Under a miniature air actuator, a cover must press a rubber gasket into the body against 0.7 MPa and also serve as the face on which the unit is bolted down. The body's recess is 49.3 × 26.3 mm with 1.95 mm corners; its floor lies 1.5 mm and its rim 0.2 mm above the machine's surface. Centred on the table axis, eight M1.6 countersunk screws with 3 mm heads stand 14.8 mm apart lengthwise (four) and 21.5 mm across (two). On the long centre line the cover must let through a 3 mm tube at 0, 2 mm dowels at ±12.5 and M4 screws at ±17.5 mm; 1,500 a year. The tube comes down the table's hollow shaft, whose lower ball bearing sits in the body 0.1 mm above the cover. The cover must shut in the bearing's 10 mm outer ring and stay clear of its turning inner ring, 7.2 mm across.

A flat part with holes is laser cut, here from 1.5 mm 5052-H32 sheet, then countersunk on the mill and anodised. No form tool is needed.

The sheet's own thickness fills the recess from floor to machine surface. The cover thus stands 0.2 mm proud of the rim, and the mounting force passes straight through it into the body.

The outline is 49 × 26 mm with 1.8 mm corners, leaving 0.15 mm of play all round. Countersinks of 3.8 mm take the 3 mm heads about 0.15 mm below the surface, so no screw touches the machine. The eight screws share the push of gasket and air, estimated at 485 N, or about 61 N each.

Openings on the centre line are 8 mm for the tube, 2.5 for the dowels and 4.5 for the M4 screws. The bearing sets the 8 mm: 1 mm of sheet stays under its outer ring all round, and the inner ring turns 0.4 mm inside the opening's edge. The dowels locate in the body, not in the sheet.

The part in FreeCAD (millimetres):

```python
"""Passage plate. The countersunk face lies on z = PLATE_T. It is the unit's mounting face: the body lies solid on the other one."""

import FreeCAD as App
import Part
from FreeCAD import Vector

MOUNT_PITCH = 35
BASE_DOWEL_X = 12.5
PLATE_L = 49
PLATE_W = 26
PLATE_T = 1.5
PLATE_R = 1.8
PLATE_HOLES = [(0, 8), *[(way * x, d) for x, d in ((BASE_DOWEL_X, 2.5), (MOUNT_PITCH / 2, 4.5)) for way in (-1, 1)]]  # x, diameter
PLATE_SCREW_PITCH, PLATE_SCREW_COUNT = (14.8, 21.5), (4, 2)
PLATE_SINK_D = 3.8
SCREW_HOLE_D = 1.8

plate = Part.makeBox(PLATE_L, PLATE_W, PLATE_T, Vector(-PLATE_L / 2, -PLATE_W / 2, 0))
plate = plate.makeFillet(PLATE_R, [e for e in plate.Edges if abs(e.CenterOfMass.z - PLATE_T / 2) < 1e-6])

cutters = []
for x, d in PLATE_HOLES:  # under the hollow shaft, the dowels and the mounting screws
    cutters.append(Part.makeCylinder(d / 2, PLATE_T, Vector(x, 0, 0)))

sink_depth = (PLATE_SINK_D - SCREW_HOLE_D) / 2  # 90 degree countersink
for i in range(PLATE_SCREW_COUNT[0]):
    for j in range(PLATE_SCREW_COUNT[1]):
        x = (i - (PLATE_SCREW_COUNT[0] - 1) / 2) * PLATE_SCREW_PITCH[0]
        y = (j - (PLATE_SCREW_COUNT[1] - 1) / 2) * PLATE_SCREW_PITCH[1]
        hole = Part.makeCylinder(SCREW_HOLE_D / 2, PLATE_T - sink_depth, Vector(x, y, 0))
        sink = Part.makeCone(SCREW_HOLE_D / 2, PLATE_SINK_D / 2, sink_depth, Vector(x, y, PLATE_T - sink_depth))
        cutters.append(hole.fuse(sink))

result = plate.cut(cutters).removeSplitter()
Part.show(result)
```
